In a robot's elbow, this shaft carries the forearm and turns it. Distances run along it from the elbow's middle: ball bearings of 10 × 26 × 8 have their inner faces at ±31; a worm wheel sits from −5 to +10 on a tolerance ring made for a 12 mm shaft, which slips at 7 N m; the forearm's driven plate, from +10 to +14, has a six-sided hole 10.2 across flats, and its second plate, from −14 to −10, a round 17 mm hole. A potentiometer of 14 mm bore lies from −31 to −21, and a loose spacer of 12.2 mm bore fills +14 to +30.8. The shaft goes in after the wheel and both plates, from the minus side, and the bearings slide on by hand; a tug on the hand adds 20 N m sideways, and 10 are needed a year.

Because the shaft enters through parts already in place, its diameters must fall toward the leading end: 17 mm for the second plate, 12 for the wheel's ring, then a hexagon 10.1 across flats, then the 10 mm journal. The hexagon's corners measure 11.7 mm, so they pass the ring and the spacer. But the milling takes away any chamfer at the round's far end, and alone would leave the 12 mm round with a square edge at +10, which would scrape the ring on its way in and upset its slip. So the round tapers from 12 to 11.7 mm between +9 and +10, and the hexagon is milled from a round of 11.7 mm. The ring is 12 mm wide and sits in the middle of the wheel, so it ends at +8.5 and keeps its whole seat.

Behind the 17 mm seat it drops to 14 mm. That fits the potentiometer and leans only on the bearing's inner ring. Both journals are 0.01 under size, and 0.2 mm of end play keeps the bearings from being squeezed.

The sideways tug loads the bearings with 20,000/70 = 286 N. At the driven plate, 23 mm inboard, the hexagon sees 6,600 N mm, or 61 MPa at its corners.

Steel C45, turned on a centre with the hexagon milled and the journals ground afterwards, carries that easily. The grinding is for the journals' g5, a band of only 6 µm. The 0.1 mm clearance lets the shaft slide in and costs about 2° of play.

The part in build123d (millimetres):

```python
"""Elbow shaft. Round under the second plate and the worm wheel, and six-sided where it turns the driven plate; BONE in the names means these plates."""

from build123d import *

BARREL_L = 68
BEARINGS = {6202: (15, 35, 11), 6004: (20, 42, 12), 6005: (25, 47, 12), 6000: (10, 26, 8), 6900: (10, 22, 6)}
SLIP = 0.04  # what a shaft is under the hole that it slides into
SEAT_GRIP = 0.01
WORM_WHEEL_W = 10
SLIP_RING, ELBOW_HEX, HEX_PLAY = (12, 13.5, 12), 10.2, 0.1  # tolerance ring: shaft, bore, width; the driven plate's hexagon, and what the shaft's is under it
CHEEK_SPIGOT = 3
ELBOW_COLLAR = 14
ELBOW_SEAT = 17
RING_LEAD = (1, 11.7)  # the taper that leads into the tolerance ring: length, and small end, just over the hexagon's corners
BONE_X = 10
BONE_T = 4
CUT = Mode.SUBTRACT


def turned(outline, plane=Plane.XZ):
    """A body of revolution about the plane's y axis, from its half outline of (radius, height)."""
    with BuildPart() as p:
        with BuildSketch(plane):
            Polygon(*outline, align=None)
        revolve(axis=Axis(plane.origin, plane.y_dir))
    return p.part


def eased(outline, c=0.5):
    """A half outline with its square outside corners chamfered: the lead-ins of a turned piece."""
    turn = sum(a[0] * b[1] - a[1] * b[0] for a, b in zip(outline, outline[1:] + outline[:1]))
    out = []
    for before, corner, after in zip(outline[-1:] + outline, outline, outline[1:] + outline[:1]):
        u, v = (Vector(*q) - Vector(*corner) for q in (before, after))
        if c and corner[0] and abs(u.dot(v)) < 1e-6 and v.cross(u).Z * turn > 0 and min(u.length, v.length) > 2 * c + 0.1:
            out += [(corner[0] + c * w.X / w.length, corner[1] + c * w.Y / w.length) for w in (u, v)]
        else:
            out.append(corner)
    return out


END_PLAY = 0.2
ELBOW_END = BARREL_L / 2 - CHEEK_SPIGOT
ELBOW_SHAFT_END, ELBOW_JOURNAL = ELBOW_END + BEARINGS[6000][2], (10 - SEAT_GRIP) / 2  # g5: the bearings slide on and off by hand
ELBOW_SEAT_END = BONE_X + BONE_T + 1
ELBOW_SHAFT_LINE = [(0, -ELBOW_SHAFT_END), (ELBOW_JOURNAL, -ELBOW_SHAFT_END), (ELBOW_JOURNAL, -ELBOW_END), (ELBOW_COLLAR / 2, -ELBOW_END), (ELBOW_COLLAR / 2, -ELBOW_SEAT_END),
                    ((ELBOW_SEAT - SLIP) / 2, -ELBOW_SEAT_END), ((ELBOW_SEAT - SLIP) / 2, -WORM_WHEEL_W / 2), (SLIP_RING[0] / 2, -WORM_WHEEL_W / 2), (SLIP_RING[0] / 2, BONE_X - RING_LEAD[0]),
                    (RING_LEAD[1] / 2, BONE_X), (RING_LEAD[1] / 2, ELBOW_END - END_PLAY),
                    (ELBOW_JOURNAL, ELBOW_END - END_PLAY), (ELBOW_JOURNAL, ELBOW_SHAFT_END), (0, ELBOW_SHAFT_END)]

with BuildPart() as p:
    add(turned(eased(ELBOW_SHAFT_LINE, 0.3)))
    with BuildSketch(Plane.XY.offset(BONE_X)):
        Circle(SLIP_RING[0])
        RegularPolygon((ELBOW_HEX - HEX_PLAY) / 2, 6, major_radius=False, mode=CUT)
    extrude(amount=ELBOW_END - BONE_X, mode=CUT)

result = p.part
```
